Two of these parts, one on each side, carry a robot's forearm from its elbow shaft. Datum: the elbow axis and the arm's middle plane.

- Shaft end: 19 mm square, milled to 18.95 mm on a 25 mm round shaft, which leaves its corners round; 23.5 mm long, from a shoulder 30 mm off the middle plane. A 28 mm cap on its end enters the bore by 2 mm and must clamp the part to the shoulder.
- Forearm: two clamp blocks, 20 mm thick and 44 mm high, centred 105 mm from the axis and 33 mm either side of it. Their side faces are 46 mm off the middle plane. Each side face has two M5 threads, 12 mm deep, 15.5 mm either side of its mid-height and in the middle of its thickness.
- The upper arm has a 72 mm round flange in the middle plane. The part swings past it through 180°.
- Torque: 100 N m lasting, 180 N m peak; assume that one side may take it all.
- Every gram here loads the shoulder.
- Four a year.

The clamps' side faces lie 16 mm outside the shaft's shoulder, so the part is a plate on a boss. A 10 mm plate sits flat on the clamps, 10 mm clear of the upper arm's flange. A 40 mm boss reaches in to the shoulder. Both are milled from one block of 6061.

The bore is 26 mm deep, longer than the square and the cap's pilot together, so the cap clamps the cheek. Between the rounded corners the flats touch over a width of 16 mm. They see a peak pressure of 3 x 180,000 / (23.5 x 16²) = 90 MPa, which 6061 carries.

The plate widens from 52 mm at the shaft to 86 mm at the clamps, where four countersunk M5 screws hold it. A window and an 18 mm hole save mass. Beside the window two legs of 14 x 10 mm remain, 38 mm apart: 180,000 / 38 / 140 = 34 MPa on average. At their outer edges, 26 mm from the middle, it is 180,000 x 26 / 105,700 = 44 MPa, with 10 x (52³ - 24³) / 12 = 105,700 mm⁴ for the two together. 6061 carries that too.

The part in CadQuery (millimetres):

```python
"""Elbow cheek. The elbow axis is z, with z = 0 on the shaft's shoulder, 30 mm off the arm's middle plane, and z outward; x runs toward the clamps."""

import cadquery as cq

CLEARANCE = {3: 3.4, 4: 4.5, 5: 5.5, 6: 6.6, 8: 9}
SINK = 2.24  # ISO 10642 head, in diameters
LEAD_IN = 0.4
END_SQUARE = 19
SQUARE_R = 1.5
END_HUB = 26
FOREARM_UP = 105
CLAMP_SIZE = (92, 44)
CLAMP_T = 20
CLAMP_SIDE_Y = (-15.5, 15.5)
CLAMP_MIDDLES = (-33, 33)
ELBOW_PLATE_T = 10


def seat(d, depth):
    """A round hole with a lead-in; here it starts the square hole, which leaves only the lead-in of it."""
    return (
        cq.Workplane("XZ")
        .polyline([(0, 0), (d / 2 + LEAD_IN, 0), (d / 2, LEAD_IN), (d / 2, depth), (0, depth)])
        .close()
        .revolve(360, (0, 0), (0, 1))
    )


def window(xs, ys, radius, z0, z1):
    return (
        cq.Workplane("XY", origin=(sum(xs) / 2, sum(ys) / 2, z0))
        .rect(xs[1] - xs[0], ys[1] - ys[0])
        .extrude(z1 - z0)
        .edges("|Z")
        .fillet(radius)
    )


ELBOW_SCREWS = [(FOREARM_UP + y, x) for x in CLAMP_MIDDLES for y in CLAMP_SIDE_Y]

half, top = CLAMP_MIDDLES[1] + CLAMP_T / 2, FOREARM_UP + CLAMP_SIZE[1] / 2
plate_z = END_HUB - ELBOW_PLATE_T
side = END_SQUARE / 2

cheek = (
    cq.Workplane("XY", origin=(0, 0, plate_z))
    .moveTo(0, -26)
    .lineTo(50, -26)
    .lineTo(top - 48, -half)
    .lineTo(top, -half)
    .lineTo(top, half)
    .lineTo(top - 48, half)
    .lineTo(50, 26)
    .lineTo(0, 26)
    .threePointArc((-26, 0), (0, -26))
    .close()
    .extrude(ELBOW_PLATE_T)
    .edges("|Z")
    .filter(lambda e: e.Center().x > 1)
    .fillet(9)
)
cheek = (
    cheek.faces(">Z")
    .workplane(origin=(0, 0, END_HUB))
    .pushPoints([(FOREARM_UP - 8, 0)])
    .hole(18)
)
cheek = (
    cheek.faces(">Z")
    .workplane(origin=(0, 0, END_HUB))
    .pushPoints(ELBOW_SCREWS)
    .cskHole(CLEARANCE[5], SINK * 5, 90)
)
cheek = (
    cheek.cut(window((30, 70), (-12, 12), 9, plate_z, END_HUB))
    .union(cq.Workplane("XY").circle(20).extrude(END_HUB))
    .cut(seat(END_SQUARE - 0.2, END_HUB))
    .cut(window((-side, side), (-side, side), SQUARE_R, 0, END_HUB))
)

result = cheek
```
